A robot's rear axle rides on a swinging cradle with two steel legs. Two spring-damper units push down on the cradle between the legs, and a cross member must carry their force.

- The legs are 25.4 mm square tubes, centred 190 mm either side of the middle.
- The dampers stand 87 mm either side of the middle, 165 mm behind the cradle's pivot.
- Their lower eyes have a radius of 11 mm and are centred 52.3 mm above the legs' centre lines. The lugs that hold them need a flat top to stand on.
- On a 3 g bump each damper pushes with 1.8 kN, leaning up to 28° rearward from square to the legs.
- The member has to lie between the legs' top faces and the eyes, and within the legs' outer sides.
- It is exposed to spray and stones. 100 a year.

Each damper acts 103 mm inside its leg, so the middle of the member sees 1.8 kN × 0.103 m = 185 N m. Between the legs' tops and the damper eyes there are 28.6 mm of height.

A 25.4 mm square tube fits there with 3.2 mm to spare, and gives the lugs a flat seat. With a 3 mm wall and its corners rounded to 3 mm its section modulus is 1,710 mm³, so the stress is about 108 MPa in S235, and the dampers' lean brings it to about 137 at the corners. With a 1.6 mm wall these would be about 174 and 221 MPa, too much for a welded part that is loaded at every bump.

The tube is sawn to 396 mm. Its ends stop 4.7 mm short of the legs' outer faces, which leaves a ledge for the weld. It needs no holes, and is powder-coated with the cradle.

The part in FreeCAD (millimetres):

```python
"""Cradle beam. It lies along y, with the middle of one end at the origin."""

import FreeCAD as App
import Part
from FreeCAD import Vector

TUBE = 25.4
TUBE_R = 3
CRADLE_BEAM_HALF = 198
CRADLE_BEAM_WALL = 3

length = 2 * CRADLE_BEAM_HALF
wall = CRADLE_BEAM_WALL
bore = TUBE - 2 * wall

tube = Part.makeBox(TUBE, length, TUBE, Vector(-TUBE / 2, 0, -TUBE / 2))
tube = tube.makeFillet(TUBE_R, [e for e in tube.Edges if abs(e.Length - length) < 1e-6])
tube = tube.cut(Part.makeBox(bore, length, bore, Vector(-bore / 2, 0, -bore / 2)))

result = tube
Part.show(result)
```
